Two straps hold a drone's fuel tank down on two cross beams, so we need 24 a year. Heights are from the beam's top.

The tank is 220 mm wide, with its floor at 4 and its top at 424. Its upper corners have a 12 mm radius. A rubber strip 25 mm wide and 2 mm thick lies between strap and tank. Under the tank, each beam has a pad of closed-cell nitrile foam, 196 × 26 mm, which the strap squeezes from 6 mm to 4. Each end of the strap is held by one M6 screw, 25 mm outside the tank's wall, on a shim pack 3 mm high that can be peeled thinner to tighten the strap. The beam ends 37 mm outside the wall. The engine's bonding lead ends on one of the four screws, and is meant to earth the tank too.

A full tank weighs about 40 kg. Allow 2 g upward in a rebound, shared by both straps. Rain and spilt petrol reach it.

Pull is small here. The rebound gives 40 kg × 2 × 9.81 / 4 = 196 N in each leg. The squeezed pad pushes up as well: soft foam gives about 0.05 MPa when squeezed by a third, so 196 × 26 × 0.05 / 2 = 127 N more, 323 N in all. What sizes the strap is its foot, which bends between the tank's wall and the screw.

I use 25 × 3 mm flat bar, as wide as the rubber. From the leg's middle to the edge of the screw's head is 16.5 mm, so the foot sees 323 N × 16.5 mm / 37.5 mm³ = 142 MPa. 5052-H32 yields at 160 MPa or more, so it takes that, but with little to spare: pads that push back with over 0.065 MPa would bend the feet for good, so they must be of the soft grade. The alloy bends cold without cracking.

The strap is formed in one piece on a bender: foot, leg, top, leg, foot. The upper bends follow the tank's corners with the rubber between, so the pressure spreads there. The feet turn outward and reach 35 mm from the wall, which leaves 10 mm of metal past the screw's centre and stays on the beam. Each foot has one 6.6 mm hole. Anodising keeps the weather off. But it insulates, and so does the rubber, so the strap doesn't earth the tank. A second lead does: 100 mm long, as thick as the bonding lead and crimped into the same terminal, it runs from the strap's screw to the nearest of the stops that are welded under the tank's floor. I ask the tank's designer for a 4.5 mm hole in that stop, 9 mm below the floor and 10 mm from the stop's end at the beam, with bare metal 10 mm across round it, for the lead's M4 screw and nut. The joint is painted over once it is tight, and a meter must show that tank and engine are connected before anyone fills the tank.

The model, in build123d:

```python
"""Tank strap, built from the end of one foot: x runs across the tank, y up and z along the strap's width.
y = 0 is the middle of the foot's thickness, 4.5 above the beam's top. CRADLE_Z is the height of the beam's middle above the ground."""

import math
from collections import namedtuple
from build123d import *

CRADLE_BOX = (30, 30, 2)
CLEAR = {3: 3.4, 4: 4.5, 5: 5.5, 6: 6.6, 8: 9, 10: 11, 12: 13.5}  # clearance holes, ISO 273
TANK_X = (335, 555)
TANK_H = 420
TANK_R = 12
STRAP = (3, 25)
STRAP_FOOT = 35
STRAP_BOLT = 25
STRAP_LINER_T, STRAP_SHIM_T = 2, 3  # a peel shim under each foot gives the take-up
CRADLE_Z = 824
PAD_T = 4
X = Vector(1, 0, 0)
Z = Vector(0, 0, 1)
ORIGIN = Vector(0, 0, 0)
SIDES = (-1, 1)
LOW = (Align.CENTER, Align.CENTER, Align.MIN)
CUT = Mode.SUBTRACT


def sin(angle):
    return math.sin(math.radians(angle))


def cos(angle):
    return math.cos(math.radians(angle))


CRADLE_TOP = CRADLE_Z + CRADLE_BOX[1] / 2
TANK_Z = CRADLE_TOP + PAD_T
TANK_W = TANK_X[1] - TANK_X[0]
STRAP_BOLTS = (TANK_X[0] - STRAP_BOLT, TANK_X[1] + STRAP_BOLT)
STRAP_Z = CRADLE_TOP + STRAP_SHIM_T


def along(at, way):
    return Plane(origin=at, z_dir=way).location


def rod(at, way, length, d, mode=Mode.ADD):
    """A boss or a bore."""
    with Locations(along(at, way)):
        Cylinder(d / 2, length, align=LOW, mode=mode)


def own(plane, at, way):
    return plane.to_local_coords(at), (plane.to_local_coords(plane.origin + way)).normalized()


Bent = namedtuple("Bent", "stock plane moves holes hollow corner", defaults=((), False, 0))  # stock: (diameter, wall) if hollow, else (thickness, width); moves: straights and (angle, radius); a hole: mouth, way, diameter, depth


def stations(moves):
    """Point and heading before each move and after the last; the path starts along x, and a positive bend goes toward y."""
    at, heading, out = ORIGIN, 0, [(ORIGIN, 0)]
    for move in moves:
        angle, chord = (move[0], 2 * move[1] * sin(abs(move[0]) / 2)) if isinstance(move, tuple) else (0, move)
        at, heading = at + Vector(cos(heading + angle / 2), sin(heading + angle / 2)) * chord, heading + angle
        out.append((at, heading))
    return out


def starting(at, heading, toward):
    return Plane(origin=at, x_dir=heading, z_dir=heading.cross(toward))


def tank_strap():
    thick, foot = STRAP[0], (90, 6)
    corner, leg = (-90, TANK_R + STRAP_LINER_T + thick / 2), TANK_Z + TANK_H - TANK_R - STRAP_Z - foot[1] - thick / 2
    toe = STRAP_FOOT - STRAP_LINER_T - foot[1] - thick / 2
    return Bent(STRAP, starting(Vector(TANK_X[0] - STRAP_FOOT, 0, STRAP_Z + thick / 2), X, Z), (toe, foot, leg, corner, TANK_W - 2 * TANK_R, corner, leg, foot, toe), [(Vector(x, 0, STRAP_Z), Z, CLEAR[6], thick) for x in STRAP_BOLTS])


TANK_STRAP = tank_strap()
shape = TANK_STRAP

stops = stations(shape.moves)
with BuildPart() as piece:
    with BuildLine() as path:
        for move, (at, heading), (to, _) in zip(shape.moves, stops, stops[1:]):
            if isinstance(move, tuple):
                TangentArc(at, to, tangent=(cos(heading), sin(heading)))
            else:
                Line(at, to)
    with BuildSketch(Plane.YZ):
        if shape.hollow:
            Circle(shape.stock[0] / 2)
            Circle(shape.stock[0] / 2 - shape.stock[1], mode=CUT)
        else:
            Rectangle(*shape.stock)
    sweep(path=path.wire())
    if shape.corner:
        fillet([edge for edge in piece.edges() for at, _ in (stops[0], stops[-1]) for side in SIDES if (edge.center() - at - Z * side * shape.stock[1] / 2).length < 0.01], shape.corner)
    for at, way, d, depth in shape.holes:
        at, way = own(shape.plane, at, way)
        rod(at - way, way, depth + 2, d, CUT)

result = piece.part
```
